Each of the four gear motors on a 0.9 kg toy car needs a mount to join it to the lower deck, so we'll use 32,000 a year.

Your datum is the deck's top face, at the gearbox's flat inner face. Two M3 × 30 bolts come through the gearbox from outside, one above the other, at heights of 3.25 and 20.75 mm. A peg 3.2 mm across stands 1.6 mm out of the inner face, 12 mm up and 9.25 mm from the bolts towards the wheel's axle. The gearbox is 18.8 thick, and each bolt must still fill a lock nut 4 mm high. The deck is 3 mm acrylic; M3 × 8 screws can come up through it wherever you want holes.

The wheel's centre is 38.5 mm outboard of the datum face and 20.5 mm along the car from the bolts. It can push up with 4.4 N, and the motor stalls at 0.08 N m. Expect children to undo and refit the screws many times.

Threads that children use repeatedly rule out tapping a soft plastic, so this is a block of aluminium 6061-T6. It is sawn from flat bar; the foot is faced and tapped, and the bolt holes are drilled. A plain block needs no casting tool.

The bolts leave 30 − 18.8 − 4 = 7.2 mm for the mount. At 6 mm thick, 1.2 mm of thread shows past the nut. The block is 24 mm high, which leaves 1.65 mm of metal beyond each 3.2 mm bolt hole.

Two M3 threads in the foot, 7 mm deep, stand 9 mm apart. That spacing passes them either side of the lower bolt with 1.4 mm of metal between, and the 15 mm width leaves 1.5 mm outside them. The block can't be wider on the axle's side: it clears the gearbox's peg by 9.25 − 1.6 − 7.5 = 0.15 mm.

The wheel's push tips the block about its inner edge: 4.4 × 44.5 / 3 = 65 N, or 33 N a screw. The offset along the car adds 10 N to one, and the stalled motor up to 80 / 9 = 9 N more, still little for M3.

The part in FreeCAD (millimetres):

```python
"""Motor mount. The origin is in the middle of its foot, on the deck and 3 mm inboard of the gearbox's face."""

import FreeCAD as App
import Part
from FreeCAD import Vector

SIDES = (-1, 1)
SHEET = 3
M3_CLEAR = 3.2
LOWER_Z = 15
LOWER_TOP = LOWER_Z + SHEET
AXLE_Z = 30
BOLT_PITCH = 17.5
MOUNT_W, MOUNT_T, MOUNT_H, MOUNT_FOOT_PITCH, MOUNT_THREAD, MOUNT_DRILL = 15, 6, 24, 9, 7, 9
MOUNT_BOLTS = [AXLE_Z - LOWER_TOP + side * BOLT_PITCH / 2 for side in SIDES]

mount = Part.makeBox(MOUNT_W, MOUNT_T, MOUNT_H, Vector(-MOUNT_W / 2, -MOUNT_T / 2, 0))
for z in MOUNT_BOLTS:
    mount = mount.cut(Part.makeCylinder(M3_CLEAR / 2, 2 * MOUNT_T, Vector(0, -MOUNT_T, z), Vector(0, 1, 0)))
for side in SIDES:
    foot = Vector(side * MOUNT_FOOT_PITCH / 2, 0, 0)
    mount = mount.cut(Part.makeCylinder(1.5, MOUNT_THREAD, foot))  # M3
    mount = mount.cut(Part.makeCylinder(1.25, MOUNT_DRILL, foot))

result = mount
Part.show(result)
```
